Platform for the brush gear of a small motor. Datum: shaft axis, angles anticlockwise seen from the front.
- Can: 56 mm bore, with a key 8.4 mm wide standing 0.8 mm inward at 270°, which sets the plate's angle.
- Commutator: 22 mm across, turning through the middle.
- Two brush holders, on radii at 45° and 135°. Each is fixed at two points for 2 mm shanks, 21 mm out and 6.6 either side of its radius. The brushes slide on the plate itself.
- Rear cover: five 1.8 mm pegs on a 25.4 mm radius, at 18° and every 72° on.
- Two terminals, 6.3 x 0.8 mm, pass through 15.5 mm below the axis, 4.5 either side of centre.
- Two chokes, 10 mm across and 16 long, lie on the plate square to their radii, 19.5 mm out at 202.5° and 337.5°. Each has a 2.24 mm lead that runs along the underside of a terminal, centred 17 mm below the axis.
- Up to 140 °C plus brush heat; must insulate at 16 V.
- 100,000 a year.

The plate has to insulate, stay flat when hot and hold many positions at once, so it is one injection moulding in PPS-GF40, 2 mm thick throughout.

At 55.4 mm across it clears the can by 0.3 mm all round, which leaves the angle to the key alone. The notch is 8.7 mm wide, 0.3 more than the key. The 24 mm bore leaves 1 mm round the commutator.

Four 2.2 mm holes take the holders' shanks and five of 2.1 mm take the pegs. The terminals pass through slots with 0.3 mm to spare on every side, so they do not fight the pegs for position.

A flat on the rim, 26.8 mm from the axis, takes the moulding gate. Its stub then stays inside the round outline and cannot touch the can. All openings run straight through, so the mould needs no slides.

CAD program (CadQuery, mm):

```python
"""Brush plate. Carries the boxes and chokes; its notch takes the can's key."""

import cadquery as cq

WALL = 2
CAN_R = 30
BORE_R = 28.1
KEY_W = 8.4
KEY_H = 0.8
KEY_PLAY = 0.3
PLATE_T = 2
PLATE_D = 55.4
PLATE_BORE = 24
GATE_FLAT = 26.8
BRUSH_ANGLES = (45, 135)
RIVET_HOLE = 2.2
RIVET_AT = (21, 6.6)
CHOKE_WIRE = 2.24
CHOKE_LEAD_AT = 17
COVER_WALL = 2.2
GLAND_R = BORE_R - 1.6
PEGS = 5
PEG_HOLE = 2.1
PEG_AT = GLAND_R - COVER_WALL / 2
BLADE_W = 6.3
BLADE_T = 0.8
BLADE_SPAN = 9
BLADE_Y = (BLADE_T + CHOKE_WIRE) / 2 - CHOKE_LEAD_AT
RIVET_PLACES = [
    cq.Location((0, 0, 0), (0, 0, 1), a) * cq.Location((RIVET_AT[0], side * RIVET_AT[1], 0))
    for a in BRUSH_ANGLES
    for side in (-1, 1)
]

gate = (
    cq.Workplane("XY")
    .box(PLATE_D, PLATE_D, PLATE_T, centered=(False, True, False))
    .translate((GATE_FLAT, 0, 0))
)
notch = (
    cq.Workplane("XY")
    .center(0, WALL - CAN_R)
    .rect(KEY_W + KEY_PLAY, 4 * KEY_H)
    .extrude(PLATE_T)
    .edges("|Z")
    .fillet(KEY_PLAY)
)

plate = (
    cq.Workplane("XY")
    .circle(PLATE_D / 2)
    .circle(PLATE_BORE / 2)
    .pushPoints([(-BLADE_SPAN / 2, BLADE_Y), (BLADE_SPAN / 2, BLADE_Y)])
    .rect(BLADE_W + 0.6, BLADE_T + 0.6)
    .pushPoints(RIVET_PLACES)
    .circle(RIVET_HOLE / 2)
    .polarArray(PEG_AT, 90, 360, PEGS)
    .circle(PEG_HOLE / 2)
    .extrude(PLATE_T)
    .cut(gate)
    .cut(notch)
)

result = plate
```
